A fine tungsten coil hangs in a 6 mm vacuum bore, and something has to carry its lower end and return its current, 60 mA at most. That is your part.

Zero is the lower end of two nickel-plated 1 mm pins, on the bore's axis in Z, at X = -1.8 and X = +1.8. The coil is 0.15 mm across. It is welded to the inner side of the first pin and runs straight down at X = -1.225. Its free span ends at Z = -25, and 1.6 mm more is left for joining. Your part hangs from the second pin, which can be lapped on its inner side for up to 5 mm. It may touch nothing else: keep 0.4 mm or more from the wall and 1 mm from the coil's free length, apart from its last 2 mm. A filter lies at Z = -36.5. The coil pulls with only 2.6 mN, at up to 170 °C. We build 2,000 a year.

Both ends are spot welded, one to a nickel-plated pin and one to tungsten. Nickel 200 suits both joints and is soft enough to form cold. One piece of 0.8 mm wire, bent in a wire former, does the whole job.

The wire laps the second pin by 3 mm and runs down at X = 0.9, touching the pin's inner side. There it has 1.65 mm to the coil and 1.7 mm to the wall. Near the bottom a 45° crank carries it 1.65 mm across, so that its side just meets the side of the coil, which stays straight. A vertical foot with about 1.6 mm of straight wire gives the weld its place.

Both bends have the same 1 mm radius, so one tool makes them. The part is 30 mm long and ends at Z = -27, 9.5 mm above the filter.

The part in FreeCAD (millimetres):

```python
"""Holder. The origin is the centre of the wire's upper end, at X = 0.9, Z = 3 in the brief."""

import math
import FreeCAD as App
import Part
from FreeCAD import Vector

PIN_D = 1
PIN_X = 1.8
WIRE_D, WIRE_R, WIRE_FOOT, WIRE_LAP = 0.8, 1, 2, 3
FILAMENT_D = 0.15
FILAMENT_SPAN = 25
HOLDER_L = WIRE_LAP + FILAMENT_SPAN
HOLDER_X = PIN_X - (PIN_D + WIRE_D) / 2
FILAMENT_X = (PIN_D + FILAMENT_D) / 2 - PIN_X
CRANK = HOLDER_X - FILAMENT_X - (WIRE_D + FILAMENT_D) / 2


def bend_points(centre, angles):
    """Points of a bend in the XZ plane, at angles from +x towards +z."""
    return [centre + Vector(math.cos(math.radians(a)), 0, math.sin(math.radians(a))) * WIRE_R
            for a in angles]


# The wire bends by 45 degrees, out and back
setback = WIRE_R * math.tan(math.radians(22.5))
upper = bend_points(Vector(-WIRE_R, 0, CRANK - HOLDER_L + setback), (0, -22.5, -45))
lower = bend_points(Vector(WIRE_R - CRANK, 0, -HOLDER_L - setback), (135, 157.5, 180))

path = Part.Wire([
    Part.LineSegment(Vector(0, 0, 0), upper[0]).toShape(),
    Part.Arc(*upper).toShape(),
    Part.LineSegment(upper[2], lower[0]).toShape(),
    Part.Arc(*lower).toShape(),
    Part.LineSegment(lower[2], Vector(-CRANK, 0, -HOLDER_L - WIRE_FOOT)).toShape(),
])
profile = Part.Wire([Part.makeCircle(WIRE_D / 2)])
holder = path.makePipeShell([profile], True, False)

result = holder
Part.show(result)
```
